A bar robot collects 3 euro in coins of 20 cent and up, so at most 15 coins (the largest 25.75 mm across, none over 2.4 thick, 0.1 kg in all), then tips them out forwards. Design the swinging container; one a year.

Datum: the level swing axis, and along it the servo horn's face. The horn is 28 mm across, with M3 threads on a 22 mm circle. The container hangs, then swings up backwards through 89 degrees, at up to 1.5 N m.

It hangs in a well that spans 5.4 to 55.8 mm from the horn's face and 7.7 to 108.2 mm behind the axis. The well's floor is 92.6 mm below the axis, its top edge 25. Coins slide in from the servo's side, down a 30 degree ramp and over a 28 mm wide edge, 57 mm below the axis and centred 63.7 behind it. Above the well, the coin validator stands from 18.2 mm behind the axis and up to 4.6 from the horn's face, and a lid lies 77.5 above the axis.

In front, a chute 45.6 mm wide inside, centred 30.6 mm from the horn's face, starts 1.8 mm ahead of the axis and 6 below.

I make it a scoop whose floor hangs 66 degrees below level. After 85 degrees of swing, 4 short of the brief's 89, the floor rises 19 degrees towards the back, so the coins slide forwards. That needs a friction under 0.34, which bare sintered PA12 may exceed, so self-adhesive UHMW-PE tape, 42 mm wide, 96 long and 0.4 thick, lines the lip and the floor; its friction is about 0.2. A 42 mm wide lip reaches 5 mm past the axis and passes between the chute's sides.

The well's rear top corner lies 111 mm from the axis, so the scoop's sweep is cut to a 109.5 mm radius. Its end wall is angled to lie level when hanging, 2 mm above the well's floor. The body is 48 mm wide, which leaves 1.2 mm at each side.

An opening in the near wall, 31.6 mm wide up to that wall's rear edge, starts 2 mm below the coin edge. Coins drop 0.7 mm as they cross the 1.2 mm gap, and 1.6 by the wall's inside, so they could catch on a sill only 0.5 mm down. The rear wall's inside lies 78.3 mm behind the axis, as the coins' way reaches 77.7. A wall 3.5 mm further forward would leave 25.1 mm for a 25.75 mm coin, which could jam. Merely cut lower, such a wall would still catch a coin's rim, and could let coins over into the well.

So far back, the rear wall would rise to about 79 mm above the axis after 89 degrees and hit the lid, as would any 1.5 mm wall that clears the coins' way. I therefore ask the servo's programmer to end the swing at 85 degrees, where the wall reaches 75.4, 2.1 mm under the lid. The scoop must not be swung further.

The 6.6 mm thick cheek for the horn stays within 17 mm of the axis, so it never dips into the well. Three M3 screws hold it.

One piece with slanted walls, a cheek and side openings suits sintered PA12, with 1.5 mm walls for so light a load.

The model, in FreeCAD:

```python
"""Coin till. A scoop about the z axis; its floor lies along +x, and its wall toward the validator on z = 0.

The horn's face is at z = -6.6. In the robot, +x points backwards and hangs 66 degrees below level.
It swings up by 85 degrees; at 89 its rear wall would hit the lid.
"""

import math
import FreeCAD as App
import Part
from FreeCAD import Vector

X, Y, Z = Vector(1, 0, 0), Vector(0, 1, 0), Vector(0, 0, 1)


def polar(r, angle):
    return r * math.cos(math.radians(angle)), r * math.sin(math.radians(angle))


def circle_of(d, count, start=0):
    return [polar(d / 2, start + 360 * k / count) for k in range(count)]


def at_z(points, z):
    return [Vector(x, y, z) for x, y in points]


CLEAR = {3: 3.4, 4: 4.5, 5: 5.5, 6: 6.6, 8: 9}
SERVO_W = 33.5
HORN_D = 28
HORN_HOLES = circle_of(22, 4, 45)
BOX_FRONT = 126
BOX_T = 1.52
BOX_INSIDE = BOX_FRONT - BOX_T
COIN_X = 74
COIN_SLOT = (27, 3.2)
ACCEPT_X = -30
CHUTE_Y = 90
CHUTE_W = 48
LINER_W = 42
TILL_X = BOX_INSIDE - SERVO_W / 2
TILL_Z = 913
TILL_HANG = 66
TILL_R = 109.5
TILL_WALL = 1.5
TILL_LIP = 5
TILL_SIDE = [(2, -TILL_WALL), (98.5, -TILL_WALL), (115.4, 36.7), (71.4, 55.2), (10, 16), (2, 2)]  # along its floor from the axis, and over it
TILL_CHEEK, TILL_GRIP, TILL_SCREWS = 6.6, 4, HORN_HOLES[1:]
RAMP_Z = 856


def block(x0, x1, y0, y1, z0, z1):
    return Part.makeBox(x1 - x0, y1 - y0, z1 - z0, Vector(x0, y0, z0))


def pegs(d, starts, way, length):
    return [Part.makeCylinder(d / 2, length, p, way) for p in starts]


def outline(points, z=0):
    return Part.Face(Part.makePolygon(at_z(points + points[:1], z)))


TILL = App.Placement(
    Vector(TILL_X, CHUTE_Y - CHUTE_W / 2, TILL_Z),
    App.Rotation(Vector(-1, 0, 0), Z, Y, "XYZ") * App.Rotation(Z, -TILL_HANG),
)


def till_side(inset, z, height):
    side = outline(TILL_SIDE, z)
    if inset:
        side = side.makeOffset2D(-inset, 2)
    solid = side.extrude(Vector(0, 0, height))
    solid = solid.common(Part.makeCylinder(TILL_R - inset, height, Vector(0, 0, z)))
    upright = [e for e in solid.Edges if e.BoundBox.ZLength > height / 2]
    upright.sort(key=lambda e: e.CenterOfMass.x)
    return solid.makeFillet(8 - inset, upright[-3:])


w, rim = TILL_WALL, Vector(*TILL_SIDE[3])
inlet = TILL.inverse() * App.Placement(
    Vector(COIN_X + ACCEPT_X - 0.5, CHUTE_Y - CHUTE_W / 2, RAMP_Z - 2), App.Rotation()
)  # its sill lies under the ramp's line

till = till_side(0, 0, CHUTE_W)
till = till.cut(till_side(w, w, CHUTE_W - 2 * w))
till = till.cut(block(0, rim.x + 4, 0, rim.y, w, CHUTE_W - w))
till = till.fuse(block(-TILL_LIP, 2, -w, 0, (CHUTE_W - LINER_W) / 2, (CHUTE_W + LINER_W) / 2)).removeSplitter()

slot_x, slot_y = COIN_SLOT[0] + 5, 2 * w + 2
slot = Part.makeBox(slot_x, slot_y, 50, Vector(-slot_x / 2, -slot_y / 2, 0))
till = till.cut(slot.transformed(inlet.toMatrix()))

cheek = till_side(0, -TILL_CHEEK, TILL_CHEEK)
cheek = cheek.common(Part.makeCylinder(SERVO_W / 2, TILL_CHEEK, Vector(0, 0, 0), Vector(0, 0, -1)))
till = till.fuse(cheek).removeSplitter()
till = till.fuse(pegs(HORN_D, [Vector(0, 0, -TILL_CHEEK)], Z, TILL_CHEEK - 0.8)).removeSplitter()
till = till.cut(pegs(CLEAR[3], at_z(TILL_SCREWS, 0), Vector(0, 0, -1), TILL_CHEEK))
till = till.cut(pegs(6.2, at_z(TILL_SCREWS, 0), Vector(0, 0, -1), TILL_CHEEK - TILL_GRIP))

result = till.removeSplitter()
Part.show(result)
```
